A mower's front axle rocks on a 10 mm steel pin that lies lengthwise under the chassis, and this part holds one end of the pin up in its half-round saddle. Take the origin on the pin's axis, x toward the pin's near end and z up. The pin ends at x 5. The saddle covers the pin's upper half from x -3.5 to 8.5. Two bosses for 4.2 mm thread-forming screws end at z 0, at x 0 and 11.5 mm each side. The rocking axle's bush has its flange, 18 mm across, at x -5.3.

When the mower is lifted, the axle hangs on the pin with 12 N, and ten times that in a jolt, shared by both ends. If the casters jam against a kerb, the axle pushes along x with up to 240 N. The kerb's push comes in at the casters' axles, 60 mm below the pin, and the pin's two saddles are 50 mm apart. The place is wet and dirty. 20,000 are needed a year.

A jolt puts only 60 N on each cap. A kerb puts on more: it tips the axle, and presses one end of the pin down with 240 x 60 / 50 = 288 N. Between screws 23 mm apart, that bends the cap with 288 x 23 / 4 = 1,656 N mm. Even if its closed end were no thicker than the wall under the pin, the stress would be about 75 MPa, and moist glass-filled nylon bears about 100. Each screw is pulled with 144 N, which is little for its thread. So a small moulding in this nylon will do. It is a 4 mm plate of 14 x 34 mm with a half-round trough under the pin, whose wall is about 3.3 mm. The plate's upper face lies 0.2 mm below the pin's axis. The screws therefore pull the trough onto the pin before the plate can touch the saddle, and the pin sits without play.

The trough is closed at x 5.2, which keeps the pin from creeping out. The plate's inner edge comes to x -5, 0.3 mm from the bush, and so also limits the axle's end play. The 240 N then pass to the two screws, 120 N each. The 4.6 mm holes and the trough all draw in one direction, so the mould needs no slides.

The part in CadQuery (millimetres):

```python
"""Pivot cap. Clamps one end of the pivot pin into its saddle under the tub."""

import cadquery as cq

DRAFT = 1
FINE_DRAFT = 0.6
CLEAR = 4.6
PIVOT_D = 10
PIVOT_LONG = 60
SADDLE_X, SADDLE_SCREW_Y = 25, 11.5

# The cap hangs down from its joint face
joint = cq.Plane(origin=(2, 0, -0.2), xDir=(1, 0, 0), normal=(0, 0, -1))

flange = cq.Sketch().rect(14, 2 * SADDLE_SCREW_Y + 11).vertices().fillet(4)
cap = cq.Workplane(joint).placeSketch(flange).extrude(4, taper=DRAFT)

# Round back over the pin, with drafted ends and sides
back = (
    cq.Workplane("YZ")
    .workplane(offset=-4.5)
    .circle((PIVOT_D + 6.5) / 2)
    .extrude(13)
    .intersect(cq.Workplane(joint).rect(12.6, 14).extrude(11.8, taper=DRAFT))
)

pivot_seat = (
    cq.Workplane("YZ")
    .workplane(offset=-10)
    .circle((PIVOT_D - 0.04) / 2)
    .extrude(PIVOT_LONG / 2 - SADDLE_X + 0.2 + 10)
)

# Screw holes, narrowing upward
screw_holes = (
    cq.Workplane("XY", origin=(0, 0, -6))
    .pushPoints([(0, -SADDLE_SCREW_Y), (0, SADDLE_SCREW_Y)])
    .circle(CLEAR / 2)
    .extrude(7, taper=FINE_DRAFT)
)

result = cap.union(back).cut(pivot_seat).cut(screw_holes)
```
